In a panel gripper's 32 mm cylinder, this part turns up to 7 bar into 563 N of push and 508 N of pull over a 23.3 mm stroke. From its rear face, which lands on a 22 mm stop, a 1 mm rubber bumper sits at 7.5 mm, and a steel crosshead is seated at 41.4 mm, with a 7.5 mm socket 1.3 mm deep and an M5 thread for a countersunk M5 x 45 screw from the rear; between them the part passes a 10 mm lip seal and a 10.2 mm guide. Yearly need is 1,500, running in greased air.

I make piston and rod in one piece, which saves a joint and a leak path. It is turned from 42CrMo4; the rod is induction hardened and ground, and the whole is hard chromed for the seals.

The head is 31.8 mm in diameter and 7.5 mm thick. Its groove, 27.8 mm in diameter, squeezes a 27 × 2.5 mm O-ring by 0.4 mm. Where the rod meets the head, a relief of 9.4 mm by 1.2 mm gives the grinding wheel its run-out and holds the bumper.

The rod is hollow for the M5 screw. Its section at the relief has 47 mm², so 563 N makes 12 MPa. The screw's head sits 2.7 mm below the rear face, clear of the stop, and a 6.6 mm bore under it takes a small O-ring, so air can't leak through the rod. A 7.45 mm spigot centres the crosshead, and a 20° taper leads the rod through its seal.

The model, in build123d:

```python
"""Piston. Piston and rod in one piece."""

import math
from build123d import *

M5_CLEAR = 5.3
M5_COUNTERSINK = 12
LEAD = 0.4  # lead-in chamfers
BORE = 32
ROD_D = 10
PIVOT_Z = 97.5
CAM_SHUT = 37.5  # pivot to cam pin with the jaws shut
CAM_PIN_Z = PIVOT_Z - CAM_SHUT
CLIP_Z = 1.6
BORE_LEAD = 1
CLIP_T = 1.5
PLUG_T = 4.5
PLUG_Z = CLIP_Z + CLIP_T
PLUG_NOSE_L = 1
PISTON_D, PISTON_T = 31.8, 7.5
PISTON_Z = PLUG_Z + PLUG_T + PLUG_NOSE_L
PISTON_GROOVE_D, PISTON_GROOVE_W = 27.8, 3.3  # for an O-ring 27 x 2.5
ROD_RELIEF_D, ROD_RELIEF_L = 9.4, 1.2  # run-out for grinding, which also keeps the shock pad
DRIVER_BELOW = 10
ROD_END = CAM_PIN_Z - DRIVER_BELOW - PISTON_Z  # from the piston's rear face
SPIGOT_D, SPIGOT_L, ROD_LEAD_ANGLE = 7.45, 1.1, 20
SCREW_RECESS = 2.3  # counterbore below the countersink
SCREW_GLAND_D = 6.6
SCREW_GLAND_L = SCREW_RECESS + 4.5
LOW = (Align.CENTER, Align.CENTER, Align.MIN)


def tan(degrees):
    return math.tan(math.radians(degrees))


with BuildPart() as piston:
    Cylinder(PISTON_D / 2, PISTON_T, align=LOW)
    chamfer(piston.edges().filter_by(GeomType.CIRCLE), LEAD)
    with BuildSketch(Plane.XY.offset(PISTON_T / 2)):
        Circle(BORE)
        Circle(PISTON_GROOVE_D / 2, mode=Mode.SUBTRACT)
    extrude(amount=PISTON_GROOVE_W / 2, both=True, mode=Mode.SUBTRACT)
    with BuildSketch(Plane.XZ):  # rod, with the seal's lead-in and the spigot for the driver
        r, relief, spigot, top = ROD_D / 2, ROD_RELIEF_D / 2, SPIGOT_D / 2, ROD_END + SPIGOT_L
        Polygon((0, PISTON_T), (relief, PISTON_T), (relief, PISTON_T + ROD_RELIEF_L), (r, PISTON_T + ROD_RELIEF_L), (r, ROD_END - BORE_LEAD),
                (r - BORE_LEAD * tan(ROD_LEAD_ANGLE), ROD_END), (spigot, ROD_END), (spigot, top - LEAD), (spigot - LEAD, top), (0, top), align=None)
    revolve(axis=Axis.Z)
    with Locations(Plane((0, 0, SCREW_RECESS), z_dir=(0, 0, -1))):
        CounterSinkHole(M5_CLEAR / 2, M5_COUNTERSINK / 2, counter_sink_angle=90)
    Cylinder(M5_COUNTERSINK / 2, SCREW_RECESS, align=LOW, mode=Mode.SUBTRACT)
    Cylinder(SCREW_GLAND_D / 2, SCREW_GLAND_L, align=LOW, mode=Mode.SUBTRACT)

result = piston.part
```
